We need the body of a terminal box that spreads the battery's current to the drone's four motors: about 190 A in a hover with a full tank, up to 530 A for seconds. 300 a year.

It stands on a beam 20 mm wide. Datum: middle of the beam's top, x across the aircraft, y aft. M4 threads are at x = ±124.

Inside lie two copper bars, 172 × 12 × 5 mm, along x at y = -5 and 11, undersides at z = 11.5. Each has M6 bolts at x = ±51 (battery socket) and ±78 (motor leads), and 3.5 mm tapping screws at x = ±65 to hold it down. Everything is tightened from above; no spanner reaches the M6 nuts, 10 mm across and 5.2 mm high.

At each end every bar gets two 6.5 mm leads, one above the other at z = 14.7 and 22.7, with their lugs already crimped on. Each pair has a slit rubber grommet, 9 mm wide inside its 1.5 mm groove. A gasketed cover closes the top at z = 28, with a screw at x = ±97, y = 3. The battery's bumpers slide past at y = -16.

The hard part is assembly, so everything goes in from above. Under each M6 bolt a 15 mm pillar has a hexagonal pocket, 10.3 mm across and 5.4 mm deep. It keeps the nut from turning, and the bar then shuts it in.

Leads with lugs can't be threaded through round holes. The end walls therefore have slots open at the top, 9 mm wide, into which lead and grommet drop; the cover closes them.

The box is 220 × 32 mm and 28 mm tall with 1.5 mm walls, and leaves 3 mm to the battery's bumpers. A 2 mm rib stands in the 4 mm gap between the bars. If it ended at z = 16 all along, 0.5 mm below their tops, a dropped washer could lie across the bars or lean between their lugs, and short the battery. Only under the battery socket is it that low. From x = ±45 to the end walls it rises to z = 27, above the lugs and bolt heads. That leaves 1 mm beside the socket, too narrow for a 1.6 mm washer to drop through on edge. Thinner pillars take the bars' and the cover's screws. Ears 4 mm thick carry the M4 screws outside the sealed room.

PA12 insulates, and powder printing suits so many pockets at 300 a year. How warm the nylon gets under the bars at full current is still to be measured.

CAD program (FreeCAD, mm):

```python
"""Bus tray. A terminal box on the middle beam. Its nuts are captive, so socket and lugs are bolted on from above.
Drawn at its height above the floor: the beam's top is z = 553. y = 0 is the middle of the box, 3 mm aft of the beam's."""

import math
import FreeCAD as App
import Part
from FreeCAD import Vector

ARM_Z = 528  # tube axes and beam centres above the floor
BEAM_H = 50
MID_Y = -122
MID_W = 20
BEAM_TOP = ARM_Z + BEAM_H / 2
POT_WALL = 1.5
BUS_Y = -119
BUS_Z = 564.5
BUS_T = 5
BUS_PITCH = 16
PLUG_SCREW_X, BUS_SCREW_X, BUS_LUG_X = 51, 65, 78
TRAY_LENGTH, TRAY_W, TRAY_TOP, TRAY_EAR, TRAY_SCREW_X, TRAY_SLOT = 220, 32, 581, 4, 124, 9
COVER_SCREW_X = 97
LUG_T = 2.2
LUG_BARREL_D = 8
CLEAR = {3: 3.4, 4: 4.5, 5: 5.5, 6: 6.6, 8: 8.4}


def corners(width, depth):
    return [(x * width / 2, y * depth / 2) for x in (-1, 1) for y in (-1, 1)]


def block(xs, ys, zs, radius=0):
    """A box between the given limits, its upright edges rounded."""
    (x0, x1), (y0, y1), (z0, z1) = sorted(xs), sorted(ys), sorted(zs)
    box = Part.makeBox(x1 - x0, y1 - y0, z1 - z0, Vector(x0, y0, z0))
    if radius:
        box = box.makeFillet(radius, [e for e in box.Edges if e.BoundBox.ZLength > 1])
    return box


def span(size, centre=0):
    return (centre - size / 2, centre + size / 2)


BUS_TOP, BUS_YS = BUS_Z + BUS_T, span(BUS_PITCH)
BUS_BOLTS = [(x, y) for y in BUS_YS for x in (-BUS_LUG_X, -PLUG_SCREW_X, PLUG_SCREW_X, BUS_LUG_X)]
BUS_SCREWS, PILLAR_D = corners(2 * BUS_SCREW_X, BUS_PITCH), 8
TRAY_ROOM, TRAY_FLOOR, TRAY_RIB = (TRAY_LENGTH - 2 * POT_WALL, TRAY_W - 2 * POT_WALL), BEAM_TOP + POT_WALL, 2
RIB_START, RIB_TOP = 45, TRAY_TOP - 1  # from 1 beside the battery socket outward, the rib stands above lugs and bolt heads
LUG_FACE = BUS_TOP + LUG_T  # two lugs lie back to back under each screw
LUG_ZS = (LUG_FACE + LUG_BARREL_D / 2, LUG_FACE - LUG_BARREL_D / 2)  # of the front and of the rear arm's lead
BUS_NUT = (10, 5.2)
COVER_SCREWS = [(x, 0) for x in span(2 * COVER_SCREW_X)]


def lead_slot(side, y=0):
    """An open slot in the tray's end for the two leads of a pole."""
    floor = LUG_ZS[1] - TRAY_SLOT / 2
    slot = block((side * (TRAY_ROOM[0] / 2 - 1), side * TRAY_LENGTH / 2), span(TRAY_SLOT, y), (floor, TRAY_TOP))
    return slot.makeFillet(4, [e for e in slot.Edges if e.BoundBox.XLength > 1 and e.CenterOfMass.z < floor + 1])


across, height = BUS_NUT
tray = block(span(TRAY_LENGTH), span(TRAY_W), (BEAM_TOP, TRAY_TOP), 3)
ears = block(span(2 * TRAY_SCREW_X + 12), span(MID_W, MID_Y - BUS_Y), (BEAM_TOP, BEAM_TOP + TRAY_EAR), 3)
room = block(span(TRAY_ROOM[0]), span(TRAY_ROOM[1]), (TRAY_FLOOR, TRAY_TOP), 1.5)
tray = tray.fuse(ears).removeSplitter().cut(room)

inside = [block(span(TRAY_ROOM[0]), span(TRAY_RIB), (TRAY_FLOOR, BUS_TOP - 0.5))]
for side in (-1, 1):
    inside.append(block((side * RIB_START, side * TRAY_ROOM[0] / 2), span(TRAY_RIB), (TRAY_FLOOR, RIB_TOP)))  # keeps a dropped washer off the other pole
for spots, d, top in ((BUS_BOLTS, across + 5, BUS_Z), (BUS_SCREWS, PILLAR_D, BUS_Z), (COVER_SCREWS, 7, TRAY_TOP)):
    for x, y in spots:
        inside.append(Part.makeCylinder(d / 2, top - TRAY_FLOOR, Vector(x, y, TRAY_FLOOR)))
tray = tray.fuse(inside).removeSplitter()

cuts = []
nut_radius = (across / 2 + 0.15) / math.cos(math.radians(30))
for x, y in BUS_BOLTS:
    points = [Vector(x + nut_radius * math.cos(math.radians(a)), y + nut_radius * math.sin(math.radians(a)), BUS_Z) for a in range(0, 360, 60)]
    cuts.append(Part.Face(Part.makePolygon(points + points[:1])).extrude(Vector(0, 0, -height - 0.2)))
for spots, top, d, depth in ((BUS_BOLTS, BUS_Z, CLEAR[6], BUS_Z - TRAY_FLOOR), (BUS_SCREWS, BUS_Z, 2.7, 9.5), (COVER_SCREWS, TRAY_TOP, 2.3, 10.5)):
    for x, y in spots:
        cuts.append(Part.makeCylinder(d / 2, depth, Vector(x, y, top - depth)))
for side in (-1, 1):
    cuts.append(Part.makeCylinder(CLEAR[4] / 2, TRAY_EAR, Vector(side * TRAY_SCREW_X, MID_Y - BUS_Y, BEAM_TOP)))
    for y in BUS_YS:
        cuts.append(lead_slot(side, y))

result = tray.cut(cuts).removeSplitter()
Part.show(result)
```
